- This piece continues the earthed skin of a 24 kV cable connector down to the cable, and takes the earth lead.
- Datum: its lower end face, z = 0, on the cable's axis.
- Upper skin: a bead bored 72 mm comes down over it from z = 97 to z = 91. The bore above is 68 mm.
- Cable adapter, pushed up from below: collar 46.5 mm across and 8 mm high, then a 43 mm body. The body's outside is conductive up to z = 37 and insulating above.
- A live screen, 50 mm across, ends at z = 88. Insulation is injected between it and this piece. 13.9 kV to earth.
- Earth lead: M5 ring terminal, 10.5 mm across. Leakage current only.
- Cores must draw straight up or down.
- 30,000 a year.

Conductive EPDM suits a piece that must bond to injected rubber and carry leakage to earth. It is injected in a split tool that parts through the earth tab.

The spigot is 72 mm outside and 68 mm inside, so it plugs into the bead and continues its bore. From there the inside narrows to 45 mm at z = 24. The slope is long and starts just above the live screen's end, so about 8.5 mm of insulation remains there. The wide core draws up.

Below z = 24 the bore is 42 mm. It squeezes the adapter's conductive part over 16 mm, which earths it, and stops 13 mm short of where that part ends. A 46 mm recess, 8 mm deep, seats the collar, so the two end flush.

The outside tapers from 72 to 52 mm. The tab is 9 mm thick with a 5.3 mm hole for the M5 screw, and a 6.5 mm nose radius leaves 3.8 mm of rubber round the hole.

The part in CadQuery (millimetres):

```python
"""Tail screen. The earthed screen below the bead, moulded apart so that both leg cores draw freely.

The origin is on the cable's axis, 212 mm above the lower end face: z here is the brief's z less 212.
"""

import math
import cadquery as cq

AXIS_Z = 212
LEG_D = 73
BEAD_Z = -112
BEAD_H = 9
BEAD_END = BEAD_Z - BEAD_H
TAIL_TOP_D, TAIL_END_D = 72, 52
LAP_Z = BEAD_END + 6  # the tail's spigot inside the bead
EYE_X, EYE_Z, EYE_D = -45, -152, 5.3
TAB_T, TAB_R, TAB_RISE, TAB_DROP = 9, 6.5, 50, 12
WALL = 2.5
LEG_BORE = LEG_D - 2 * WALL
CABLE_BORE, FLARE_Z, COLLAR_BORE, COLLAR_L = 42, -188, 46, 8


def earth_tab():
    def on_nose(angle):
        a = math.radians(angle)
        return EYE_X + TAB_R * math.cos(a), EYE_Z + TAB_R * math.sin(a)

    start, end = 90 + TAB_RISE, 270 - TAB_DROP
    rise = math.radians(TAB_RISE)
    x, z = on_nose(start)
    upper = (x + 32 * math.cos(rise), z + 32 * math.sin(rise))
    eye = cq.Workplane("XZ").moveTo(EYE_X, EYE_Z).circle(EYE_D / 2).extrude(TAB_T, both=True)
    return (
        cq.Workplane("XZ")
        .moveTo(x, z)
        .threePointArc(on_nose((start + end) / 2), on_nose(end))
        .polarLine(22, -TAB_DROP)
        .lineTo(*upper)
        .close()
        .extrude(TAB_T / 2, both=True)
        .faces("<Y or >Y")
        .edges()
        .fillet(0.8)
        .cut(eye)
    )


def tail_skin():
    """The outside of the tail, with its spigot and the earth tab."""
    return (
        cq.Workplane("XZ")
        .polyline([(0, LAP_Z), (TAIL_TOP_D / 2, LAP_Z), (TAIL_TOP_D / 2, BEAD_END), (TAIL_END_D / 2, -AXIS_Z), (0, -AXIS_Z)])
        .close()
        .revolve(360, (0, 0, 0), (0, 1, 0))
        .faces("<Z")
        .edges()
        .fillet(1)
        .union(earth_tab())
        .edges()
        .filter(lambda e: e.geomType() not in ("LINE", "CIRCLE"))
        .fillet(1.5)
    )


def tee_room():
    """The inside of the earthed screens. It flares away from the cable, to ease the field."""
    top_r, top_z = LEG_BORE / 2, BEAD_END - 1
    end_r = CABLE_BORE / 2 + 1.5
    slope = math.atan2(top_r - end_r, top_z - FLARE_Z)
    blend = 40 * math.tan(slope / 2)  # length of the rounding, of radius 40, on either side of its corner
    return (
        cq.Workplane("XZ")
        .moveTo(0, 0)
        .lineTo(top_r, 0)
        .lineTo(top_r, top_z + blend)
        .tangentArcPoint((top_r - blend * math.sin(slope), top_z - blend * math.cos(slope)), relative=False)
        .lineTo(end_r, FLARE_Z)
        .lineTo(0, FLARE_Z)
        .close()
        .revolve(360, (0, 0, 0), (0, 1, 0))
    )


def lug_room():
    """The seat for the adapter's collar, and the cable bore."""
    bore, collar = CABLE_BORE / 2, COLLAR_BORE / 2
    return (
        cq.Workplane("XZ")
        .moveTo(0, BEAD_END)
        .lineTo(bore, BEAD_END)
        .lineTo(bore, COLLAR_L - AXIS_Z + 0.5)
        .tangentArcPoint((0.5, -0.5))
        .lineTo(collar, COLLAR_L - AXIS_Z)
        .lineTo(collar, -AXIS_Z)
        .lineTo(0, -AXIS_Z)
        .close()
        .revolve(360, (0, 0, 0), (0, 1, 0))
    )


result = tail_skin().cut(tee_room()).cut(lug_room())
```
